What it does: three of these sheets join the front end of a stator's yoke ring, a stack of varnished electrical steel. They stop the ring when it is pressed along the axis over a toothed core, and later clock the stator in its frame.

- Core: twelve teeth, 5.6 mm wide, tips 33.42 mm from the axis, at 15° and every 30° on. The sheet must land on their ends.
- Bobbins on the teeth stick out past the core's end. Their flat outer faces lie 32.2 mm from the axis, and the sheet has to pass over them.
- Frame: 71.8 mm bore round these sheets, with a rib 3 mm wide that reaches in to radius 34.6, at 225°.
- Load: the push that seats the warmed yoke. The working torque goes through another fit.
- Need: 60,000 a year.

The sheet is a thin flat ring that must bond to the yoke, so it is stamped from the same kind of varnished electrical steel, M400-50A, 0.5 mm thick.

Its inside has twelve flats, 32.4 mm from the axis. They clear the bobbins by 0.2 mm and overlap each tooth's end by 1.0 mm, which is the stop.

Outside it measures 71.2 mm, so it enters the frame with 0.3 mm to spare all round and leads the stator in.

The notch for the rib is 3.3 mm wide and goes down to radius 34.3. With 0.15 mm of play a side it clocks the stator to about a quarter of a degree. It falls on the middle of a flat, where 1.9 mm of ring is left; at a corner of the inside only 0.8 mm would be.

The part in FreeCAD (millimetres):

```python
"""Stop lamination."""

import FreeCAD as App
import Part
from FreeCAD import Vector
from math import radians, tan

FRAME_KEY_ANGLE, FRAME_KEY_R, FRAME_KEY_W, FRAME_KEY_PLAY = 180, 34.6, 3, 0.3  # a rib on the shoulder that clocks the stator
FRAME_KEY_CORNER_R = 0.6
SLOTS = 12
SHEET_T = 0.5
SLOT_PITCH = 360 / SLOTS
YOKE_AT = 32.4
PUNCH_R = 0.3
STOP_D = 71.2
STATOR_TURN = -45  # how the stator is turned in the frame: the rib at 180 on the frame lies at 225 on this sheet
TEETH = [SLOT_PITCH * (k + 0.5) for k in range(SLOTS)]


def round_corners(solid, radius):
    """Round the upright edges of a flat solid."""
    upright = [e for e in solid.Edges if e.BoundBox.ZLength > SHEET_T / 2]
    return solid.makeFillet(radius, upright)


def frame_key(play=0):
    """The rib that clocks the stator, on +X."""
    width = FRAME_KEY_W + play
    key = Part.makeBox(FRAME_KEY_W, width, SHEET_T, Vector(FRAME_KEY_R - play, -width / 2, 0))
    return round_corners(key, FRAME_KEY_CORNER_R)


def yoke_outline():
    """The yoke's inside: a flat behind each bobbin."""
    corner = YOKE_AT * tan(radians(SLOT_PITCH / 2))
    return [App.Rotation(Vector(0, 0, 1), a).multVec(Vector(YOKE_AT, -corner, 0)) for a in TEETH]


def yoke_sheet(outside, corners):
    profile = Part.Face(Part.makePolygon(corners + corners[:1]))
    inside = round_corners(profile.extrude(Vector(0, 0, SHEET_T)), PUNCH_R)
    return Part.makeCylinder(outside / 2, SHEET_T).cut(inside)


key = frame_key(FRAME_KEY_PLAY)
key.rotate(Vector(0, 0, 0), Vector(0, 0, 1), FRAME_KEY_ANGLE - STATOR_TURN)
sheet = yoke_sheet(STOP_D, yoke_outline()).cut(key)

result = sheet
Part.show(result)
```
